This backbone holds a probe card's 300 mm circuit board flat and bolts to a prober, whose holder has eight M4 screws at radius 159 mm (22.5°, then every 45°) and pins of 6 mm at (159,0) and 5 mm at (−159,0), entering from the board side. From the same centre, the board's M3 screws lie at radius 144 mm at those angles; a frame takes M2.5 screws 46.2 mm out on both axes and 2 mm dowels at (±25,43); a plate takes M2 screws at (±23.2,±55.5), (±95,±55.5) and (±95,0), and an earth lead one at (−4,70). Tester pins must pass at |x| 11 to 57, |y| 76 to 118, and capacitors need the central 46 mm square; 24 N at the centre may sink it 0.02 mm, within 340 mm diameter, 12 mm thickness and 4.5 kg, for 100 a year.

Sink and mass pull against each other. A solid disc would weigh 6.6 kg and block the tester pins, so I keep a rim, a 116 mm hub, four 14 mm arms and two 20 mm straps at y = ±58, where most plate screws fall. At 9.6 mm thick it weighs about 3.9 kg.

Two straps alone, simply supported over 250 mm, sink about 0.013 mm under 24 N in steel. Aluminium of the same thickness would sink nearly three times as far.

The outline is laser-cut from 430 plate, stress relieved and ground flat. Dowel holes and threads then follow in one set-up, so their positions agree. Window corners have 6 mm radii, and a 50 mm square opening clears the capacitors.

The 6 mm pin gets a 6.03 mm hole and the 5 mm pin a 5.03 mm wide slot with 0.6 mm of extra length along the line to the centre. Both have 0.5 mm lead-ins on the board side. Threads are blind, 7.5 mm deep.

CAD program (CadQuery, mm):

```python
"""Stiffener."""

from math import cos, radians, sin
import cadquery as cq


def mirrored(*points):
    """The points and their images in both centre lines."""
    return sorted({(i * x, j * y) for x, y in points for i in (1, -1) for j in (1, -1)})


def polar(radius, angle):
    return radius * cos(radians(angle)), radius * sin(radians(angle))


SLOT_PLAY = 0.6
PRESS = 0.02
SLIP = 0.03
FRAME_SCREWS = mirrored((46.2, 0), (0, 46.2))
FRAME_PIN_D = 2
FRAME_PINS = [(-25, 43), (25, 43)]
FRAME_M = 2.5
OUTER_Y = 55.5
OUTER_SCREWS = mirrored((23.2, OUTER_Y), (95, OUTER_Y), (95, 0))
EARTH_HOLE = (-4, 70)
BOARD_SCREWS = [polar(144, 22.5 + 45 * k) for k in range(8)]
STIFFENER_D, STIFFENER_BORE, STIFFENER_T, STIFFENER_R = 336, 276, 9.6, 6
HUB, ARM_W, STRAP_Y, STRAP_W = 116, 14, 58, 20
BAY = (50, 50, 6)  # room for the capacitors
HOLDER_R = 159  # the prober's card holder: 8 x M4, a pin of 6 in a hole and a pin of 5 in a slot
HOLDER_CLEAR, HOLDER_HOLES = 4.5, [polar(HOLDER_R, 22.5 + 45 * k) for k in range(8)]
HOLDER_PIN_D, HOLDER_PIN, HOLDER_KEY_D, HOLDER_KEY, LEAD_IN = 6, (HOLDER_R, 0), 5, (-HOLDER_R, 0), 0.5
BLIND, STIFFENER_THREADS = 7.5, [(2, OUTER_SCREWS + [EARTH_HOLE]), (FRAME_M, FRAME_SCREWS), (3, BOARD_SCREWS)]


def drilled(blank, holes, depth=None):
    """The blank with holes from the top, given as (diameter, places); through without a depth."""
    for d, places in holes:
        top = blank.faces(">Z").workplane(origin=(0, 0, STIFFENER_T))
        blank = top.pushPoints(places).hole(d, depth)
    return blank


def plate(length, width):
    return cq.Workplane("XY").box(length, width, STIFFENER_T, centered=(True, True, False))


def stiffener_blank():
    """Rim, hub, arms and two straps; the tester's spring pins reach the board through the windows."""
    strap = plate(STIFFENER_D, STRAP_W)
    windows = (
        cq.Workplane("XY")
        .circle(STIFFENER_BORE / 2)
        .extrude(STIFFENER_T)
        .cut(plate(HUB, HUB))
        .cut(plate(STIFFENER_D, ARM_W))
        .cut(plate(ARM_W, STIFFENER_D))
        .cut(strap.translate((0, STRAP_Y, 0)))
        .cut(strap.translate((0, -STRAP_Y, 0)))
        .edges("|Z")
        .fillet(STIFFENER_R)
    )
    bay = plate(BAY[0], BAY[1]).edges("|Z").fillet(BAY[2])
    return cq.Workplane("XY").circle(STIFFENER_D / 2).extrude(STIFFENER_T).cut(windows).cut(bay)


slot = (
    cq.Workplane("XY")
    .center(*HOLDER_KEY)
    .slot2D(HOLDER_KEY_D + SLIP + SLOT_PLAY, HOLDER_KEY_D + SLIP)
    .extrude(STIFFENER_T)
)
pin_hole = cq.Workplane("XY").center(*HOLDER_PIN).circle((HOLDER_PIN_D + SLIP) / 2).extrude(STIFFENER_T)
stiffener = (
    stiffener_blank()
    .cut(slot)
    .cut(pin_hole)
    .edges()
    .filter(
        lambda e: e.Center().z > STIFFENER_T - 0.01
        and abs(abs(e.Center().x) - HOLDER_R) < HOLDER_PIN_D
        and abs(e.Center().y) < HOLDER_PIN_D
    )
    .chamfer(LEAD_IN)
)
stiffener = drilled(stiffener, STIFFENER_THREADS, BLIND)

result = drilled(stiffener, [(HOLDER_CLEAR, HOLDER_HOLES), (FRAME_PIN_D - PRESS, FRAME_PINS)])
```
